On a sander's mitre gauge a round head turns over a flat bar. This part marks the angle on the head's scale.

- It sits on the bar's top, which is 12 mm wide and level with the head's underside.
- An M4 pan head screw, 6 mm long with an 8 mm head, holds it 45 mm from the head's pivot. The bar is 4 mm thick, and the screw must not stick out below it.
- The scale lies on top of the head's rim: 36 mm radius, 6.5 mm above the bar, a tick each 5 degrees.
- The head turns 60 degrees each way and must not rub.
- It carries no load beyond a knock.
- 20,000 a year.

Ticks 5 degrees apart are 3.1 mm apart at 36 mm radius, so the mark has to be narrow and close to them. The part is a small foot with an upright fin, moulded in ABS in one piece.

The foot is 10 x 13 mm, inside the bar's width. It is 2 mm thick, which leaves exactly 4 mm of the 6 mm screw for the bar. The hole is 4.3 mm.

The fin rises 8.5 mm above the bar, 2 mm higher than the scale, so it can be read from above. It narrows to a tip 0.8 mm wide, about 1.3 degrees on the scale. The tip stops 0.7 mm from the head's rim and the foot 0.5 mm, so the head turns freely. The fin's back starts 4.6 mm from the screw's centre, just clear of the 8 mm head. All sides taper upward, so the part draws from a simple mould that parts at its underside.

The part in CadQuery (millimetres):

```python
"""Mitre index."""

import cadquery as cq

INDEX_T = 2

outline = cq.Sketch().push([(0, 2)]).rect(10, 13).reset().vertices().fillet(2)
index = cq.Workplane("XY").placeSketch(outline).extrude(INDEX_T, taper=2)

pointer = (
    cq.Workplane("XY", origin=(0, 0, INDEX_T))
    .polyline([(4, 4.6), (3.4, 6.4), (0.4, 8.3), (-0.4, 8.3), (-3.4, 6.4), (-4, 4.6)])
    .close()
    .extrude(6.5, taper=1)
)
bore = cq.Workplane("XY").circle(2.15).extrude(INDEX_T)

result = index.union(pointer).cut(bore)
```
